- Two parallel scissor arms, each 125 mm high and 50 mm wide, need a cross member to make a stiff frame.
- The arms' facing sides are 586 mm apart. The member sits at their mid-height, 890 mm from the centre pivot.
- Yearly need: 6,000, three per machine.
- In one frame of the three, a service prop hangs from this member. It puts 19 kN (estimate) on it, 68 mm from one arm's face and on a lever of 70 mm from the member's axis.
- Folded frames lie 137 mm apart, with hoses passing over or under the member.
- Indoor use; the frame is welded and painted.

The prop both bends and twists this member, so a closed round section suits it. I take a 70 × 4 mm tube in S355, sawn square to 586 mm. It leaves 27.5 mm of arm above and below for a weld all round.

Treating the ends as simple supports, bending is 19,000 × 68 × 518 / 586 = 1.14 kNm, or 88 MPa. The nearer end takes 1.18 kNm of twist, or 45 MPa in shear. Together they make about 118 MPa, against a yield of 355.

Welding closes both ends, so a 4 mm hole through one wall at mid-length lets the heated air out. Nothing else needs machining: one saw length and one drilled hole.

CAD program (FreeCAD, mm):

```python
"""Brace."""

import FreeCAD as App
import Part
from FreeCAD import Vector

ARM_W = 50
INNER_Y = 318
BRACE_D = 70
VENT = 4
INNER_GAP = 2 * INNER_Y - ARM_W

w = BRACE_D
wall = 4
length = INNER_GAP
holes = [(0, 0, VENT, 8)]

base = Vector(0, 0, -length / 2)
outer = Part.makeCylinder(w / 2, length, base)
inner = Part.makeCylinder(w / 2 - wall, length, base)
result = outer.cut(inner)
for x, z, d, depth in holes:
    drill = Part.makeCylinder(d / 2, depth, Vector(x, w / 2, z), Vector(0, -1, 0))
    result = result.cut(drill)

Part.show(result)
```
